- A window round the front of a robot vacuum's bumper. It hides five infrared sensors but lets their light through.
- Datum: the robot's upright axis and the floor.
- The sensors look out straight ahead and at 25° and 50° to each side, through windows in the bumper from 43 to 56 mm high.
- The seat in the ABS bumper is a cone, 160.0 mm in radius at 37.9 mm and 157.4 mm at 61.1 mm. Its ends lie 23.5 mm ahead of the axis, with corners of 3.4 mm radius.
- The bumper's skin has a radius of 162.0 mm at 38 mm and 159.4 mm at 61 mm; the band should lie flush.
- It takes knocks from furniture, and room temperatures that vary by 20 °C.
- Yearly need: 100,000.

PC with a dye that is black to the eye but clear to infrared does both jobs, and it takes knocks better than acrylic. A polished mould gives the gloss and keeps the light from scattering.

The front follows the bumper's cone. I make the back a parallel cone, 1.95 mm behind it, which leaves 0.05 mm for the adhesive. An even wall fills evenly over the long arc and doesn't bend the light. Since both faces lean the same way by 6.5°, the mould opens straight up without slides.

The band runs about 81° to each side and ends 24 mm ahead of the axis, 0.45 mm short of its seat. Its arc is some 457 mm long. Over 20 °C, ABS and PC differ by about 0.2 mm in all, so the ends never jam. Clipped corners of 2 mm clear the seat's radii.

CAD program (build123d, mm):

```python
"""Dark band."""

from build123d import *

ADD = Mode.ADD
CUT = Mode.SUBTRACT
ASIDE = Mode.PRIVATE
SIDES = (1, -1)  # left, right
DRAFT = 1.0
RADIUS, HEIGHT = 162.5, 75
SEAM = 24  # bumper and top shell stand on this line
BAND_Z = (38, 61)
BAND_END = -24
BAND_T = 2.0
LIP_R = 144.5
BEVEL_R = 153
OUTSIDE = [(RADIUS, SEAM), (162, BAND_Z[0]), (159.4, BAND_Z[1]), (158.4, 66, 14), (BEVEL_R, 74.4, 2), (LIP_R, HEIGHT)]


def outline(points):
    """A polygon; a third number rounds that corner."""
    with BuildSketch(mode=ASIDE) as sketch:
        with BuildLine():
            Polyline(*[p[:2] for p in points], close=True)
        make_face()
        for x, y, *r in points:
            if r:
                fillet(sketch.vertices().sort_by_distance((x, y, 0))[0], r[0])
    return sketch.sketch


def slab(sketch, z0, z1, draft=DRAFT, mode=ADD, on=Plane.XY):
    """Extrudes a sketch from height z0 to z1 of a plane; with draft it narrows toward z1."""
    way = on.z_dir * (1 if z1 > z0 else -1)
    faces = [on.offset(z0) * face for face in sketch.faces()]
    extrude([f if f.normal_at().dot(way) > 0 else -f for f in faces], abs(z1 - z0), taper=draft, mode=mode)


def turned(profile, start=0, arc=360, mode=ADD, at=(0, 0)):
    """Revolves an (r, z) profile about an upright axis."""
    revolve(Pos(*at) * Rot(0, 0, start) * (Plane.XZ * outline(profile)), Axis((*at, 0), (0, 0, 1)), arc, mode=mode)


ACROSS = Plane.YZ  # y and z of the robot, heights toward its left
BAND_BACK = [(r - BAND_T + 0.05, z) for r, z in OUTSIDE[1:3]]
BAND_TIP = [(BAND_END - 2, BAND_Z[0] - 0.1), (BAND_END, BAND_Z[0] + 2), (BAND_END - 0.3, BAND_Z[1] - 2), (BAND_END - 2.3, BAND_Z[1] + 0.1)]

low, high = BAND_Z
with BuildPart() as part:
    turned([BAND_BACK[0], *OUTSIDE[1:3], BAND_BACK[1]], 180, 180)
    for side in SIDES:  # the ends, with clipped corners
        slab(outline([*BAND_TIP, (5, high + 0.1), (5, low - 0.1)]), side * 140, side * 170, 0, CUT, ACROSS)

result = part.part
```
